The upper body of a walking-assist robot is closed by covers. This one faces the user and wraps round both flanks. Datum: floor, middle line, y ahead.

- Meets the front cover in the plane y = -65 and the skirt below at z = 375, with 1.5 mm gaps.
- Surrounds a separate chest panel, which is bonded behind this cover's edge at (x, z) = (±60, 549) and (±139, 700), is screwed under the top deck and comes off with the cover. Half of the panel's edge runs in tangent arcs through (x, z) = (0, 527), (60, 549), (124, 638) and (156, 800), then on to the top at 864. The gap is 1.5 mm.
- Clears the decks inside: 300 mm radius about (0, -25), back to y = -175, at z = 425; ±258 back to y = -110 at z = 614; ±250 back to y = -105 at z = 803.
- Two pads are bonded inside at x = ±200, z = 470.
- Nothing behind y = -260 or beyond x = ±370.
- Takes knocks, but no user load. Comes off straight back.
- Five a year.

A smooth shell almost half a metre high, five times a year, points to thermoforming: one mould and no steel tool. ABS forms well, takes paint and survives knocks. I give it a 7 mm wall, so it holds its shape with few fixings.

The part has to leave its mould, and later the robot, straight back. So the flanks draw in at 4 degrees from the seam at y = -65, and the creases of the back open toward the user. The shell is widest at the waist, where the largest deck lies, and narrows to the shoulders.

The form runs past the seam and is trimmed there, because the rim of a formed sheet is never true. The router also cuts the opening for the chest panel, 1.5 mm outside the panel's edge. That opening runs out at the top, so the cover is a deep U, joined below z = 527. There are no screw holes: the bonded pads take the screws from inside.

The part in CadQuery (millimetres):

```python
"""Rear body."""

import math
import cadquery as cq

WALL = 7
PART_Y = -65  # seam between the front and the rear covers
RUN_OUT = 9  # the form goes on past the seam and is trimmed there
DRAFT = 4
WAIST_Z = 375
BODY_ROWS = [
    (0, 331, 193, 18, 72, 115, 44),
    (55, 337, 194, 18, 72, 120, 48),
    (112, 348, 190, 17, 72, 135, 52),
    (146, 358, 184, 12, 76, 145, 86),
    (166, 363, 180, 8, 88, 151, 159),
    (206, 369, 176, 3, 126, 155, 196),
    (284, 367, 171, 0, 158, 146, 190),
    (375, 354, 165, 0, 164, 138, 164),
    (468, 329, 139, 0, 163, 119, 142),
    (570, 314, 117, 0, 162, 104, 124),
    (680, 312, 105, 0, 162, 95, 109),
    (775, 309, 98, 0, 162, 90, 100),
    (834, 296, 83, 0, 160, 78, 86),
    (860, 260, 45, 0, 154, 43, 47),
    (864, 210, 4, 0, 140, 4, 4)]
SEAM = 1.5
SHIELD = ((0, 527), (60, 549), (124, 638), (156, 800))  # half of the chest panel's edge, x and z: tangent arcs from its tip


def blend(rows, t):
    """The smooth curve that the rows guide, from the first (t = 0) to the last (t = 1)."""
    last = len(rows) - 1
    k = min(int(t * last), last - 1)
    s = t * last - k
    ends = [[2 * a - b for a, b in zip(rows[i], rows[j])] for i, j in ((0, 1), (-1, -2))]
    near = [ends[0], *rows, ends[1]][k:k + 4]
    weights = ((1 - s) ** 3, 3 * s ** 3 - 6 * s * s + 4, -3 * s ** 3 + 3 * s * s + 3 * s + 1, s ** 3)
    return [sum(w * v for w, v in zip(weights, column)) / 6 for column in zip(*near)]


def plan(v):
    """Height and guide points (x, depth) of one level section of the rear."""
    z, half, lobe, tuck, crease_x, crease, belly = blend(BODY_ROWS, v)
    lean, wide = math.tan(math.radians(DRAFT)), half - crease_x
    guides = [(half, 0), (half - 0.3 * lean * lobe - 0.3 * tuck, 0.3 * lobe), (half - 0.04 * wide - 0.6 * lean * lobe - tuck, 0.62 * lobe),
              (half - 0.2 * wide - tuck, 0.94 * lobe), (half - 0.48 * wide, 1.02 * lobe), (crease_x + 0.24 * wide, 0.8 * lobe + 0.2 * crease),
              (crease_x + 14, 0.25 * lobe + 0.75 * crease), (crease_x, crease), (crease_x - 14, 0.75 * crease + 0.25 * belly),
              (0.68 * crease_x, 0.2 * crease + 0.8 * belly), (0.34 * crease_x, belly), (0, belly)]
    return z, guides + [(-x, depth) for x, depth in guides[-2::-1]]


def skin_point(u, v):
    z, guides = plan(min(max(v, 0), 1))
    x, depth = blend(guides, min(max(u, 0), 1))
    return cq.Vector(x, PART_Y + RUN_OUT - depth, z)


def skin_normal(u, v, step=1e-4):
    along = skin_point(u + step, v) - skin_point(u - step, v)
    rising = skin_point(u, v + step) - skin_point(u, v - step)
    return rising.cross(along).normalized()


def skin(depth):
    """The rear half of the body as one solid, lying that deep under the outside."""
    across, levels, sections = 66, 70, []
    for j in range(levels + 1):
        spots = [(i / across, j / levels) for i in range(across + 1)]
        points = [skin_point(*s) - (skin_normal(*s) if j < levels else cq.Vector(0, 0, 1)) * depth for s in spots]
        points = [cq.Vector(p.x, p.y if 0 < i < across else PART_Y + RUN_OUT, p.z if j else 0) for i, p in enumerate(points)]
        sections.append(cq.Wire.assembleEdges([
            cq.Edge.makeSpline(points, parameters=list(range(across + 1))),
            cq.Edge.makeLine(points[-1], points[0])]))
    return cq.Solid.makeLoft(sections)


def shield(grow):
    """The chest panel's outline in x and z."""
    heading = 0
    for (x0, z0), (x1, z1) in zip(SHIELD, SHIELD[1:]):
        heading = 2 * math.atan2(z1 - z0, x1 - x0) - heading  # an arc turns by twice its chord's angle
    x, z = SHIELD[-1]
    top_x, top_z = x + 100 * math.cos(heading), z + 100 * math.sin(heading)

    outline = cq.Workplane("XZ").moveTo(-top_x, top_z).lineTo(-x, z)
    for point in [(-px, pz) for px, pz in SHIELD[-2::-1]] + list(SHIELD[1:]):
        outline = outline.tangentArcPoint(point, relative=False)
    return outline.lineTo(top_x, top_z).close().offset2D(grow)


# the cover's wall above the waist, from the seam outward
low, high = WAIST_Z + SEAM / 2, 900
body = (
    cq.Workplane("XY", origin=(0, PART_Y - SEAM / 2 - 250, low))
    .box(900, 500, high - low, centered=(True, True, False))
    .intersect(cq.Workplane(obj=skin(0)))
    .cut(cq.Workplane(obj=skin(WALL)))
    .cut(shield(SEAM).extrude(300))
)

result = body
```
